To set a sprinkler's arc, a key turns a small pinion in the turret, and this ring passes the turn to a sleeve that carries the movable trip tab. Heights are from the ring's underside. The sleeve's end is 16.2 mm across and 2.5 mm long, with slots 3 mm wide at 0 and 180°. The turret's hub, 18 mm across, sits 2.6 mm up. The pinion has 12 teeth of module 0.5, shifted by +0.25, 13.25 mm from the axis. It reaches down to 4.7 mm when locked and 2.5 mm when pushed in, where it has about 0.3 mm of play a side. It travels round all of the ring except the sector from 49 to 95°, and the sleeve meets a stop at both ends. Turned further, the pinion must click, not break anything. In use the locked pinion holds about 0.2 N m. The well round the ring is 38 mm across at its floor, 0.2 mm down, and 39.2 mm from 0.4 mm up. The rim of the turret's steel sleeve, 38.6 mm across inside, begins 8.6 mm up. Six dowels, which stand outside 39.4 mm, reach down to 8.1 mm, and the turret's other parts over the ring begin 9.1 mm up. The place is damp and gritty. 200,000 a year.

A pinion inside the ring, 13.25 mm out, asks for internal teeth: 12 + 2 × 13.25 / 0.5 = 65 of them. The holding torque gives 0.2 N m / 16.25 mm = 12 N at the teeth, which moulded acetal carries easily. Acetal is also springy enough for the clicking.

The ring is a 2.5 mm web with a toothed rim up to 8.5 mm. The web's top stops the pinion when it is pushed in, and the locked pinion still has 3.8 mm of mesh. At 37.8 mm across, the ring has 0.3 mm a side in the well at its lower edge and 0.7 mm above.

The bore presses on the sleeve by 0.04 mm a side, and two keys, 2.9 mm wide, carry the torque. The hub above keeps the ring from rising.

In the sector that the pinion never reaches, 22° of the rim are left out. The web under the rim is cut back further on both sides, so each end of the rim becomes a free tongue about 15 mm long. At a stop the tongue springs outward to let the pinion click over.

The tongue's end needs extra room for this. The pinion's tips reach 16.85 mm from the axis and the ring's teeth come in to 16 mm, an overlap of 0.85 mm. The pinion's play takes up 0.3 mm, so the tongue must give 0.55 mm at the pinion. Its end, 12° further on, moves about half as much again, 0.8 mm, and at the rim's full thickness the well would leave it only 0.7 mm. So the last 12° of each tongue are cut back by 0.5 mm on the outside. That gives the end 1.2 mm of room and leaves 1.3 mm of wall behind the teeth.

CAD program (CadQuery, mm):

```python
"""Arc ring. Its rim ends in two tongues, over which the pinion clicks when the key is turned against a stop."""

import cadquery as cq
from math import acos, asin, atan2, cos, degrees, pi, radians, sin, tan

TIGHT = 0.04  # press fit
MODULE = 0.5
BACKLASH = 0.1
PINION_SHIFT = 0.25
PINION = 12
RING = 65
RING_R = MODULE * (RING - PINION) / 2  # where a pinion meshes with a ring
THROW = 27
DOG_W = 4
SLEEVE_R = 8.5
FIXED_R = 17
TAB_FLAT = 2.2
ARC_LEAST, ARC_LEAD, OVERRUN = 50, 90, 25  # least arc, turn still to go to the fixed tab, what the two trips add to an arc
ARC_RING_R = 18.9
ARC_RING_T = 2.5
ARC_RING_H = 8.5
TONGUE = 36  # degrees by which the web is cut back past each end of the idle sector; the free rim is 12 degrees longer
RELIEF = 0.5  # taken off the outside of those last 12 degrees, which swing out furthest
LUG_W = 3
ARC_SHAFT_AT = cq.Vector(0, RING_R)


def polar(radius, angle):
    return radius * cos(radians(angle)), radius * sin(radians(angle))


def bearing(way):
    return degrees(atan2(way.y, way.x))


DOG_ARC = 2 * degrees(asin(DOG_W / 2 / FIXED_R))
FIXED_TAB = THROW - 90 + DOG_ARC / 2 + ARC_LEAD
MOVABLE_TAB = FIXED_TAB + degrees(asin(TAB_FLAT / FIXED_R)) - 360
ARC_RANGE = [0, FIXED_TAB - DOG_ARC - (ARC_LEAST - OVERRUN) - MOVABLE_TAB]


def turned(*points):
    """A polygon, revolved; on the XZ plane it is a half section in (radius, height)."""
    return cq.Workplane("XZ").polyline(points).close().revolve(360, (0, 0, 0), (0, 1, 0))


def sector(r0, r1, start, end):
    middle = (start + end) / 2
    return (
        cq.Workplane("XY")
        .moveTo(*polar(r0, start))
        .threePointArc(polar(r0, middle), polar(r0, end))
        .lineTo(*polar(r1, end))
        .threePointArc(polar(r1, middle), polar(r1, start))
        .close()
    )


def teeth(count, z=0, shift=0, tip=1, root=1.25, thin=BACKLASH / 2):
    """A 20 degree involute gear with a tooth on +x; below the base circle its roots are fully round."""
    pitch, pressure = MODULE * count / 2, radians(20)
    base, inner, outer = pitch * cos(pressure), pitch + MODULE * (shift - root), pitch + MODULE * (shift + tip)
    start = max(base, inner)
    middle = (start + outer) / 2

    def flank(r):
        roll = acos(min(1, base / r))
        half = (MODULE * (pi / 2 + 2 * shift * tan(pressure)) - thin) / (2 * pitch)
        return degrees(half + tan(pressure) - pressure - tan(roll) + roll)

    sketch = cq.Workplane("XY", origin=(0, 0, z)).moveTo(*polar(start, -flank(start)))
    for i in range(count):
        at = 360 * i / count
        sketch = (
            sketch
            .threePointArc(polar(middle, at - flank(middle)), polar(outer, at - flank(outer)))
            .lineTo(*polar(outer, at + flank(outer)))
            .threePointArc(polar(middle, at + flank(middle)), polar(start, at + flank(start)))
            .threePointArc(polar(inner, at + 180 / count), polar(start, at + 360 / count - flank(start)))
        )
    return sketch.close()


def ring_gaps(z):
    """The room inside a ring gear, with a gap on +x; its teeth are short, to clear the small pinions."""
    return teeth(RING, z, PINION_SHIFT, tip=1.2, root=0.75, thin=-BACKLASH)


def idle_sector(beyond):
    """The part of the arc ring that its pinion never reaches, widened at both ends."""
    start, end = (bearing(ARC_SHAFT_AT) - MOVABLE_TAB - a for a in ARC_RANGE)
    return sector(15, 21, start - beyond, end + 360 + beyond)


lugs = (
    cq.Workplane("XY")
    .polarArray(SLEEVE_R - 0.3, 0, 360, 2)
    .rect(2, LUG_W - 0.1)
    .extrude(ARC_RING_T)
)

# Gives the tongues' ends room to spring out in the well
relief = turned(
    (ARC_RING_R - RELIEF, ARC_RING_T), (ARC_RING_R + 1, ARC_RING_T), (ARC_RING_R + 1, ARC_RING_H),
    (ARC_RING_R - 0.1 - RELIEF, ARC_RING_H),
).intersect(idle_sector(0).extrude(ARC_RING_H))

result = (
    turned((SLEEVE_R - 0.4 - TIGHT, 0), (ARC_RING_R - 0.05, 0), (ARC_RING_R, ARC_RING_T), (ARC_RING_R - 0.1, ARC_RING_H),
           (SLEEVE_R - 0.4 - TIGHT, ARC_RING_H))
    .cut(ring_gaps(ARC_RING_T).extrude(ARC_RING_H))
    .cut(idle_sector(TONGUE).extrude(ARC_RING_T))
    .cut(idle_sector(-12).extrude(ARC_RING_H))
    .cut(relief)
    .union(lugs)
)
```
